- Two live battery leads lie open to the front and above. Cover them against fingers and stray metal.
- Datum: midline, at the front edge of a film wrap on top of the cell. The wrap's top is flat, 10.2 mm wide over its rounded folds, and runs 4.25 mm back from the datum.
- At each side the wrap has a cheek whose front edge slopes down at 58 degrees, to 1.45 mm ahead of the datum and 2.6 mm below it.
- The leads lie between the cheeks, 2 mm either side of the midline. Their soldered toes end 1.1 mm ahead, on a circuit board about 3.2 mm below.
- 3.7 V; handling loads only; 50 a year.

The cheeks already set the slope, so this is a strip with one fold: a lap on the wrap and a flap that comes down at 58 degrees along the cheeks' edges. It is 10.2 mm wide at the fold, the full width of the wrap, so the flap covers the space between the cheeks. It stands about 0.25 mm off their edges, which back it when a finger presses.

The lap is 3.4 mm long, which keeps it within the wrap's flat top. The flap is 3.1 mm long and ends 1.8 mm ahead of the datum, past the soldered toes, yet above the circuit board. One side of the flap flares out by 1.5 mm.

Self-adhesive PET 0.1 mm thick insulates and holds itself in place. It is cut as one flat outline and folded by hand.

CAD program (CadQuery, mm):

```python
"""Terminal tape. A second strip on the wrap, which slopes down over the leads."""

import cadquery as cq

CELL_W = 10
WRAP_T = 0.1
WRAP_R = 0.2
TAPE_LAP, TAPE_FLAP, TAPE_ANGLE, TAPE_WING = 3.4, 3.1, 58, 1.5
TAPE_HALF = CELL_W / 2 + WRAP_T
TAPE_FRONT = [(0, -TAPE_HALF), (0, TAPE_HALF), (-TAPE_FLAP, TAPE_HALF + TAPE_WING), (-TAPE_FLAP, -TAPE_HALF)]

lap = cq.Workplane("XY").box(TAPE_LAP, 2 * TAPE_HALF, WRAP_T, centered=(False, True, False))
bend = (
    cq.Workplane("YZ")
    .center(0, 0)
    .moveTo(0, WRAP_T / 2)
    .rect(2 * TAPE_HALF, WRAP_T)
    .revolve(TAPE_ANGLE, (0, -WRAP_R, 0), (-1, -WRAP_R, 0))
)
flap = (
    cq.Workplane("XY")
    .polyline(TAPE_FRONT)
    .close()
    .extrude(WRAP_T)
    .rotate((0, 0, -WRAP_R), (0, -1, -WRAP_R), TAPE_ANGLE)
)

result = lap.union(bend).union(flap)
```
